Turning a knob by 300° has to lift a mower's cutter by 30 mm, and this part turns the one motion into the other; 60,000 a year. It stands on a fixed boss, 14 mm across with a 9.4 mm bore 27 mm deep; from that face, z up, a finger with a round tip of 2.5 mm radius rests on it 22 mm from the axis and travels from z = 15 to 45, pressing with 15 N, or about 25 N with guide friction. The knob's spindle, 7.94 mm thick with a flat that leaves 6.5 mm over its lowest 20 mm, comes down blind from above to z = 36, so the part must already stand at the right angle when the knob is at its lowest stop. Seen from above, the knob lifts by turning clockwise, and at half height the spindle's flat faces the finger. The room has 30 mm radius and 60 mm height, is dry, and is greased.

A finger sliding on a ramp wants a slippery plastic, and the ramp's shape costs nothing extra in a mould, so this is acetal. The ramp is the top of a 4 mm wall at 22 mm radius. 30 mm in 300° makes 36 mm a turn, a slope of 14.6°. Lifting 25 N then takes about 25 × 0.022 × tan 20° = 0.2 N m, easy by hand.

The ramp runs over 324°, so the finger never stands at its very end. A stub 24 mm long in the boss's bore keeps the cam upright although the finger presses off centre, and a 50 mm base ties wall and middle together.

The slope is steep enough that, greased, the cutter's weight turns the cam back by itself. A small lug at the low end stops it against the finger. That sets its angle, and a funnel leads the spindle into the D-shaped socket. The price is that the cam can't hold the height; the knob must.

The part in CadQuery (millimetres):

```python
"""Height cam. From its thrust face, drawn as it stands at half height; the cutter's finger rides on the wall's helical top, at +y.
The cutter's weight turns it until the lug meets the finger, and so clocks it to a knob that stands at its lowest stop."""

import math
import cadquery as cq

WALL = 3
DRAFT = 1
RIB_DRAFT = 0.6
CUT_TRAVEL = 15
KNOB_TURN = 150
CAM_R = 22
CAM_FOOT = 136
CAM_MID = 166
CAM_TOP = 190
CAM_WALL = 4
CAM_STUB = 24
CAM_LEAD = 180 * 2 * CUT_TRAVEL / KNOB_TURN
SPINDLE_D = 7.938
SPINDLE_FLAT = 6.5
SPINDLE_Z = (172, 241)


def lean(height, draft=DRAFT):
    return abs(height) * math.tan(math.radians(draft))


def polar(r, angle, x=0, y=0):
    return x + r * math.cos(math.radians(angle)), y + r * math.sin(math.radians(angle))


def cone(at, z0, z1, d, draft=RIB_DRAFT):
    """d across at z0, narrowing toward z1; a negative draft widens it."""
    return cq.Solid.makeCone(
        d / 2, d / 2 - lean(z1 - z0, draft), abs(z1 - z0), cq.Vector(*at, z0), cq.Vector(0, 0, math.copysign(1, z1 - z0))
    )


def dee(play, mouth, floor):
    """A socket for the spindle's end, its flat toward +y; it narrows from its mouth by its draft."""
    flat = SPINDLE_FLAT - SPINDLE_D / 2 + play / 2
    return (
        cq.Workplane("YZ")
        .polyline([(-10, floor), (flat - lean(mouth - floor, 0.52), floor), (flat, mouth), (-10, mouth)])
        .close()
        .extrude(10, both=True)
        .intersect(cq.Workplane(obj=cone((0, 0), mouth, floor, SPINDLE_D + play, 0.52)))
    )


mid, sweep_angle = CAM_MID - CAM_FOOT, 2 * KNOB_TURN + 24
rise, top = CAM_LEAD * sweep_angle / 360, CAM_TOP - CAM_FOOT
start = 90 - sweep_angle / 2

helix = cq.Wire.makeHelix(CAM_LEAD, rise, CAM_R, cq.Vector(0, 0, mid - rise / 2))
ramp = (
    cq.Workplane("XZ")
    .center(CAM_R, mid - rise / 2 + 17.5)
    .rect(10, 35)
    .sweep(helix, isFrenet=True)
    .rotate((0, 0, 0), (0, 0, 1), start)
)

# The gap between the ramp's ends, wider toward the top
half_gap = (360 - sweep_angle) / 2 + 1
shift = lean(top - WALL - 1, RIB_DRAFT) / math.sin(math.radians(half_gap))
gap = (
    cq.Workplane("XY", origin=(0, 0, WALL + 1))
    .polyline([(0, 0), polar(40, -90 - half_gap), polar(40, -90 + half_gap)])
    .close()
    .workplane(offset=top - WALL - 1)
    .polyline([(0, shift), polar(40, -90 - half_gap, y=shift), polar(40, -90 + half_gap, y=shift)])
    .close()
    .loft(ruled=True)
)

# The lug that meets the finger
lug_top = mid - CUT_TRAVEL + 6
spread = 2 * lean(lug_top - 1, RIB_DRAFT)
lug = (
    cq.Workplane("XY", origin=(0, 0, 1))
    .center(CAM_R, 0)
    .rect(3.2 + spread, 2.4 + spread)
    .extrude(lug_top - 1, taper=RIB_DRAFT)
    .rotate((0, 0, 0), (0, 0, 1), start + 1.2)
)

cam = (
    cq.Workplane(obj=cone((0, 0), 1, mid + rise / 2 - 0.2, 2 * CAM_R + CAM_WALL))
    .cut(cone((0, 0), 1, top, 2 * CAM_R - CAM_WALL, -RIB_DRAFT))
    .union(cone((0, 0), 0, WALL, 2 * CAM_R + CAM_WALL + 2, DRAFT))
)
# Both feet of the wall
cam = (
    cam.edges("%CIRCLE")
    .filter(lambda e: abs(e.Center().z - WALL) < 0.01 and e.radius() < CAM_R + CAM_WALL / 2)
    .fillet(0.9)
)
cam = (
    cam.cut(ramp)
    .cut(gap)
    .union(cone((0, 0), 1, top, 12.5 + 2 * lean(top - 1, RIB_DRAFT)))
    .union(cone((0, 0), 1, -CAM_STUB, 9.1))
    .union(lug)
    .cut(dee(0.36, top, SPINDLE_Z[0] - CAM_FOOT - 1))
    .cut(cone((0, 0), top, top - 5, 10.8, 30))
    .cut(cone((0, 0), -CAM_STUB - 1, 1, 5))
    .cut(cone((0, -0.7), SPINDLE_Z[0] - CAM_FOOT - 1, 4, SPINDLE_FLAT - 0.1))
)

result = cam
```
